A steel strap holds down the 12.5 kg battery in a mobile robot. Strap and battery must not touch: put something soft between them that stops rattling and makes up for scatter in the height of the case.

The strap is 30 mm wide and flat, with its underside 2 mm above the battery's plastic lid. The case is 260 mm wide along the strap, and its top edges are rounded by 4 mm. One pad goes near each end of the strap, its middle 108 mm from the strap's. It is bonded to the strap before that is fitted from above. It stays dry, in a closed base. 40 a year.

The pad must be thicker than the gap. It is 3 mm of foam in a 2 mm space, squeezed by a third. It therefore still presses when a case comes out somewhat low, and gives way further when one is high.

It is a 30 mm square, as wide as the strap, so it can be lined up by eye when it is bonded. With its middle at 108 mm it ends at 123 mm, and the lid's rounding begins at 126 mm: the whole pad bears on flat plastic, close to the case's stiff side walls.

Corners have a 3 mm radius, as sharp ones peel first. The squares are laser cut from sheet, which needs no tool for 40 pieces.

CAD program (CadQuery, mm):

```python
"""Battery pad."""

import cadquery as cq

STRAP_W = 30
PAD_T = 3

result = (
    cq.Workplane("XY")
    .rect(STRAP_W, STRAP_W)
    .extrude(PAD_T)
    .edges("|Z")
    .fillet(3)
)
```
